- Supports the free end of a hoist's rope drum.
- Datum: drum axis and the face toward the drum; x forward, z up.
- Bearing: 45 × 68 × 12 mm, sealed, flush with the datum face.
- Carried by four pillars at x = ±72, z = ±78, with 11.94 mm spigots 11 mm long. An M6 screw and washer clamp each.
- Up to two thirds of the rope's pull comes here: 1 kN rated, 4.7 kN if the hook snags.
- On the outer face: a circuit board on M3 standoffs with 6 mm studs at x = ±53, z = ±41; a switch bracket, M4 at x = 78, z = −44 and −26; two cover posts, M5 screws from inside at x = −20, z = ±80.
- Yearly number: 150. Indoors, inside a cover.

What matters is the bearing's position relative to the pillars. I mill the plate from 6061-T6 and bore the seat and ream the four pillar holes in one set-up.

It is 12 mm thick, which matches the bearing and is 1 mm more than the spigots, so the washers clamp the plate and not the spigot ends. In a snag the seat sees 4,700 / (68 × 12) = 5.8 MPa, and each pillar hole 4,700 / 4 / (12 × 11) = 9 MPa.

The seat is bored 0.02 mm under the bearing's size and chamfered on the outer side, where the bearing is pressed in. The outline, 184 × 192 mm with 16 mm corners, leaves at least 18 mm from a pillar's centre to the edge.

The board's threads are blind, so no chips or screw ends reach the drum. The bracket's two M4 threads go through.

The part in build123d (millimetres):

```python
"""Bearing plate, drawn lying on its face toward the drum: x is forward, y is the brief's z (up), and z runs away from the drum."""

from collections import namedtuple
from build123d import *

UP = (0, 0, 1)
DOWN = (0, 0, -1)
PITCH = {2: 0.4, 2.5: 0.45, 3: 0.5, 4: 0.7, 5: 0.8, 6: 1, 8: 1.25, 10: 1.5, 12: 1.75, 16: 2}  # ISO metric coarse
Bore = namedtuple("Bore", "at along d depth tap pitch tap_depth ream blind")


def drilled(points, along, d, depth, blind=False):
    return [Bore(Vector(p), Vector(along).normalized(), d, depth, 0, 0, 0, 0, blind) for p in points]


def reamed(points, along, d, depth, blind=False):
    return [Bore(Vector(p), Vector(along).normalized(), round(d - (0.2 if d < 13 else 0.5), 1), depth + 1.5 * blind, 0, 0, depth, d, blind) for p in points]


def tapped(points, along, d, depth, blind=False, pitch=None, through=None):
    """A blind thread has three pitches of pilot under it; with through, the pilot runs on to that depth."""
    pitch = pitch or PITCH[d]
    return [Bore(Vector(p), Vector(along).normalized(), round(d - pitch + 0.001, 1), through or depth + 3 * pitch * blind, d, pitch, depth, 0, blind) for p in points]


BORE_TIGHT = 0.02
SHORT_SCREWS = [(-20, 80), (-20, -80)]
DRUM_BEARING = (45, 68, 12)
PLATE_W = 184
PLATE_H = 192
PILLARS = [(x, z) for x in (72, -72) for z in (78, -78)]
PILLAR_SPIGOT = 12
BRACKET_Z = -35
BRACKET_SCREWS = [(PLATE_W / 2 - 14, BRACKET_Z + dz) for dz in (-9, 9)]
MAIN_HOLES = [(x, y) for x in (-53, 53) for y in (-41, 41)]


def stand(point, way=UP, across=None):
    """The place whose z points along way."""
    return Location(Plane(origin=point, x_dir=across, z_dir=way))


def half_section(*corners):
    """The sketch that a turned piece is revolved from. Corners are (diameter, z), with a chamfer as a third size."""
    points, spots = [], [Vector(c[0] / 2, c[1]) for c in corners]
    for k, (corner, spot) in enumerate(zip(corners, spots)):
        beside = spots[k - 1], spots[(k + 1) % len(spots)]
        points += [spot + (other - spot).normalized() * corner[2] for other in beside] if len(corner) > 2 else [spot]
    with BuildSketch(Plane.XZ) as section:
        Polygon(*points, align=None)
    return section.sketch


def sink(bores):
    """Cuts the holes of a table into the piece being built."""
    tools = []
    for b in bores:
        wide, step = b.tap or b.ream or b.d, b.tap_depth if b.tap_depth < b.depth else 0
        corners = [(0, 1), (wide, 1), *([(wide, -step), (b.d, -step), (b.d, -b.depth)] if step else [(wide, -b.depth)]), (0, -b.depth - 0.3 * b.d * b.blind)]
        tools.append(stand(b.at, -b.along) * Solid.revolve(half_section(*corners).face(), 360, Axis.Z))
    add(tools, mode=Mode.SUBTRACT)


PLATE_SEAT, PLATE_T = DRUM_BEARING[1] - BORE_TIGHT, DRUM_BEARING[2]
PLATE_HOLES = (reamed([(x, z, PLATE_T) for x, z in PILLARS], DOWN, PILLAR_SPIGOT, PLATE_T) + drilled([(x, z, PLATE_T) for x, z in SHORT_SCREWS], DOWN, 5.5, PLATE_T)
               + tapped([(x, z, PLATE_T) for x, z in MAIN_HOLES], DOWN, 3, 7, blind=True) + tapped([(x, z, PLATE_T) for x, z in BRACKET_SCREWS], DOWN, 4, PLATE_T))

seat = PLATE_SEAT / 2
with BuildPart() as plate:
    with BuildSketch():
        RectangleRounded(PLATE_W, PLATE_H, 16)
        Circle(seat, mode=Mode.SUBTRACT)
    extrude(amount=PLATE_T)
    chamfer(plate.edges().group_by(Axis.Z)[-1].filter_by(lambda e: e.geom_type == GeomType.CIRCLE and e.radius == seat), 0.5)
    sink(PLATE_HOLES)

result = plate.part
```
